Two gear drives in each camera head need their mesh set by hand, without shims or matched parts. The worm's carrier slides toward its wheel on a tongue and is then clamped by its own screws. Design the adjuster that feeds it in.

Datum is an M3 thread, 6 mm deep, in a flat pad beside the carrier. At mid-setting the carrier's end face stands 3.4 mm from the thread's axis, and it must be moved 0.3 mm either way. That face is 6 mm high, but a groove takes its lowest 1.8 mm. The carrier's floor extends away from its top edge, so anything wider must pass above it. On the thread's other side is the drive's motor, which rides on the carrier: at mid-setting its flat side stands 6.2 mm from the thread's axis, and it rises to 44 mm above the pad. Gear preload pushes back with about 45 N while the clamp screws are loose. The assembler has a spanner and a hexagon key. We build 2,000 heads a year, so 4,000 adjusters.

A bush with its hole off centre gives a fine, positive feed, and a plain M3 screw through it locks the setting. Hexagon brass bar supplies the spanner flats, so the lathe only has to turn the round, and brass cuts freely. The hole is drilled afterwards in a jig.

The round is 6.8 mm across and the hole sits 0.6 mm off its middle. With the hole centred on the screw, its reach therefore runs from 2.8 to 4.0 mm within half a turn. But the preload takes up the play between the 3.2 mm hole and the M3 thread, 0.11 to 0.16 mm, so the reach ends at 3.84 to 3.89 mm. That is past the 3.7 mm needed. With the hole only 0.4 mm off the middle, the reach under load would end at 3.64 to 3.69 mm, up to 0.06 mm short. The thinnest wall is still 1.2 mm. It goes in with its thin side to the carrier.

The round is 6.5 mm high. It bears on the face above the groove, and the 7 mm hexagon turns 0.5 mm above the carrier's floor. The hexagon is 3.5 mm high. With 10 mm in all, an M3 x 16 screw fills the pad's 6 mm thread. The motor leaves only 2.7 mm beside the hexagon's flats, too little for an open spanner's jaw. The spanner is therefore a tubular one, at most 10.5 mm outside, put on from above with the key down through it.

CAD program (OpenSCAD, mm):

```openscad
// Mesh eccentric. A bush with its hole off centre, dropped in beside the carrier and clamped by a plain screw. Its hexagon feeds the carrier toward the wheel until the worm's sprung bearing floats in the middle of its play.
// It stands on the pad at z = 0. The origin is the middle of the round; the thread's axis is that of the hole, at y = -THROW.

$fn = 96;

// a bush that pushes the carrier into mesh; the throw allows for the screw's play in the hole
ECCENTRIC_D = 6.8;
ECCENTRIC_H = 6.5;
ECCENTRIC_HEX = 7;
ECCENTRIC_L = 10;
ECCENTRIC_HOLE = 3.2;
THROW = 0.6;

eps = 0.01;

// A plain hole, to be subtracted.
module bore(d, low, high) {
    translate([0, 0, low - eps])
        cylinder(d = d, h = high - low + 2 * eps);
}

module hexagon(flats, low, high) {
    translate([0, 0, low])
        cylinder(d = flats / cos(30), h = high - low, $fn = 6);
}

difference() {
    union() {
        cylinder(d = ECCENTRIC_D, h = ECCENTRIC_H);
        hexagon(ECCENTRIC_HEX, ECCENTRIC_H, ECCENTRIC_L);
    }
    translate([0, -THROW, 0])
        bore(ECCENTRIC_HOLE, 0, ECCENTRIC_L);
}
```
